The operator raises the milling machine's knee with a crank, which he pulls off before power feed and sometimes drops. Raising takes 24.6 N m; his hand may give 100 N at most.

Distances are from the knee's front face:
- The shaft, 17.95 mm across, ends at 89 mm.
- The clutch face at 50 mm is 44 mm across, with three slots across it, 8 mm wide and 5 mm deep, and a 24 mm recess. A ring threaded M48x1 inside surrounds it up to 55 mm.
- Below the shaft, at 75 mm, a 12 mm switch plunger must stay pressed to 22 mm from the axis while the crank is on, at any angle.
- A handwheel turns beside it, 183 mm from axis to axis. Its handle sweeps a 97 mm radius and ends at 204 mm. The crank must pass in front.

The bought revolving handle has an M8 stud, 12 mm long. Quantity: 200 a year.

At 100 N the radius must be at least 24.6 N m / 100 N = 246 mm. I choose 280 mm, which brings the hand force down to 88 N.

The arm has to pass the neighbouring handwheel's handle. Its centre line therefore stands 220 mm from the knee, and it clears that handle by 4 mm. The arm tapers from 26 to 16 mm because the bending falls towards the handle. With 100 N, 180 mm from the handle, where it is 23.4 mm thick, it sees 14 MPa.

A bent shape like this is cheapest cast in one piece. I take sand-cast ductile iron, because a dropped crank of grey iron could break. Only the bore, the dog, the hub's outside and the M8 thread are milled. The hub is cast 3 mm larger all round for this, because a sand casting can be a millimetre out, too much for the switch plunger.

The dog is a bar 7.8 mm wide and 4 mm high across the hub's end, and it fits any of the three slots. The hub is a plain 44 mm cylinder: it enters the ring with 1.4 mm to spare and holds the plunger at 22 mm at every angle.

CAD program (FreeCAD, mm):

```python
"""Knee crank. z runs outward along the shaft; z = 0 lies 55 mm from the knee's front face."""

import math
import FreeCAD as App
import Part
from FreeCAD import Vector

UP = Vector(0, 0, 1)
BACK = Vector(0, 1, 0)
RIGHT = Vector(1, 0, 0)

HUB_AT = 55
CLUTCH_FACE = 50
CLUTCH_DOG = (8, 4)
CLUTCH_STROKE = HUB_AT - CLUTCH_FACE


def outline(points):
    """A face on the XZ plane through the corners (x, z) or (x, z, radius)."""
    corners, path = [Vector(p[0], 0, p[1]) for p in points], []
    for k, (point, here) in enumerate(zip(points, corners)):
        if len(point) < 3:
            path.append((here,))
            continue
        before = (corners[k - 1] - here).normalize()
        after = (corners[(k + 1) % len(corners)] - here).normalize()
        half = before.getAngle(after) / 2
        leg = point[2] / math.tan(half)
        middle = (before + after).normalize() * (point[2] / math.sin(half) - point[2])
        path.append((here + before * leg, here + middle, here + after * leg))

    edges = []
    for this, following in zip(path, path[1:] + path[:1]):
        if len(this) == 3:
            edges.append(Part.Arc(*this).toShape())
        edges.append(Part.LineSegment(this[-1], following[0]).toShape())
    return Part.Face(Part.Wire(edges))


def turned(points, at=Vector(0, 0, 0)):
    """A profile (radius, z) revolved about the upright axis through a point."""
    return outline(points).revolve(Vector(0, 0, 0), UP, 360).translated(at)


def tapped(at, d, depth, pitch):
    """Blind thread, with the core drill's run-out and point."""
    core, drilled_to = (d - pitch) / 2, depth + 2 * pitch
    return turned([(0, 0), (d / 2, 0), (d / 2, -depth), (core, -depth), (core, -drilled_to), (0, -drilled_to - 0.6 * core)], at)


def bent_rod(d, z0, reach, out, radius):
    """A rod that rises from z0 and bends towards +X at the height out."""
    bend_z = out - radius
    upright = Part.makeCylinder(d / 2, bend_z - z0, Vector(0, 0, z0), UP)
    section = Part.Face(Part.Wire(Part.Circle(Vector(0, 0, bend_z), UP, d / 2).toShape()))
    bend = section.revolve(Vector(radius, 0, bend_z), BACK, 90)
    level = Part.makeCylinder(d / 2, reach - radius, Vector(radius, 0, out), RIGHT)
    return upright.multiFuse([bend, level])


CRANK_REACH, CRANK_OUT = 280, 165

# The hub, with the clutch dog standing across its end
wide, high = CLUTCH_DOG
dog_end = -CLUTCH_STROKE - high
hub = turned([(0, dog_end), (22, dog_end), (22, 36, 8), (13.5, 48, 8), (13.5, 88), (12, 90), (0, 90)])
half_dog = wide / 2 - 0.1
for y in (half_dog, -half_dog - 44):
    hub = hub.cut(Part.makeBox(88, 44, high + 1, Vector(-44, y, dog_end - 1)))

# The arm and the boss at its end
rod = bent_rod(26, 85, 45, CRANK_OUT, 35)
arm = Part.makeCone(12.9, 8, CRANK_REACH - 5 - 44, Vector(44, 0, CRANK_OUT), RIGHT)
boss = turned([(0, -11.5), (12, -11, 6), (12, 11, 4), (0, 11)], Vector(CRANK_REACH, 0, CRANK_OUT))
crank = hub.multiFuse([rod, arm, boss]).removeSplitter()

crank = crank.cut(Part.makeCylinder(9, 36 - dog_end, Vector(0, 0, dog_end)))
crank = crank.cut(tapped(Vector(CRANK_REACH, 0, CRANK_OUT + 11), 8, 14, 1.25))

result = crank
Part.show(result)
```
